At the far end of a small linear slider, the drive screw needs a support that guides it, takes its thrust and stops the carriage.

Measure from the inner face of the end wall, on the screw axis. The wall is 1.2 mm steel with a 4.5 H7 hole. The screw's journal, 2.36 in diameter, starts 1.05 inside the wall face and ends 0.45 beyond it. A ball in its end presses on a loose hardened disc, 2.3 across and nominally 0.5 thick, whose ball side lies 0.8 beyond the face. Your part must hold that disc.

The carriage's two guide bushes, 7 across with 0.15 chamfers, have axes 5.25 to each side and 3.75 below the screw. They must stop 0.9 before the wall.

Thrust is outwards, at most 7 N; speed is up to 3,600 rpm, greased. Air runs from -20 to 50 °C. Yearly need: 20,000.

One moulded acetal cup does all three jobs and runs well on a greased steel journal. Its 4.54 mm stem presses into the wall from inside, so the thrust seats the flange harder.

The flange is 0.9 mm thick, which sets the stop plane. The bushes' flat ends come within 3.1 mm of the screw axis; a flange of 6.8 mm reaches 3.4, so each overlaps by 0.3. The flange's face stays flat to the edge for this.

The bore is 2.2 mm deep: 0.9 of flange, 0.8 to the ball and 0.5 of disc. The disc spreads 7 N over 4.2 mm², 1.7 MPa, where a bare ball would dent the plastic. A floor of 0.8 mm lies behind it.

The bore is moulded at 2.5, because the press closes it by about its interference, nominally 0.04. That leaves the journal about 0.1 mm of play in diameter. A 0.3 mm chamfer leads the screw in, and the outer end is rounded.

CAD program (build123d, mm):

```python
"""Tip bearing. The flange's face is on z = 0."""

from build123d import *

PRESS = 0.04  # interference of a moulded spigot
SHEET = 1.2
SEAT_D = 4.5  # the hole in the end wall
LEAD_IN = 0.3
TIP_FLANGE_D = 6.8  # its face is flat to the edge, and stops both linear bushes
TIP_FLANGE_T = 0.9
TIP_BOSS_H = 0.9  # outside the wall
TIP_BOSS_R = 0.6
TIP_BORE = 2.5  # as moulded; the press closes it by its whole interference
TIP_BORE_DEPTH = 2.2
ON_BASE = (Align.CENTER, Align.CENTER, Align.MIN)

with BuildPart() as bearing:
    Cylinder(TIP_FLANGE_D / 2, TIP_FLANGE_T, align=ON_BASE)
    Cylinder((SEAT_D + PRESS) / 2, TIP_FLANGE_T + SHEET + TIP_BOSS_H, align=ON_BASE)
    fillet(bearing.edges().filter_by(GeomType.CIRCLE).sort_by(Axis.Z)[-1], TIP_BOSS_R)
    with Locations(Plane.XY.rotated((180, 0, 0))):
        CounterSinkHole(TIP_BORE / 2, TIP_BORE / 2 + LEAD_IN, TIP_BORE_DEPTH, counter_sink_angle=90)

result = bearing.part
```
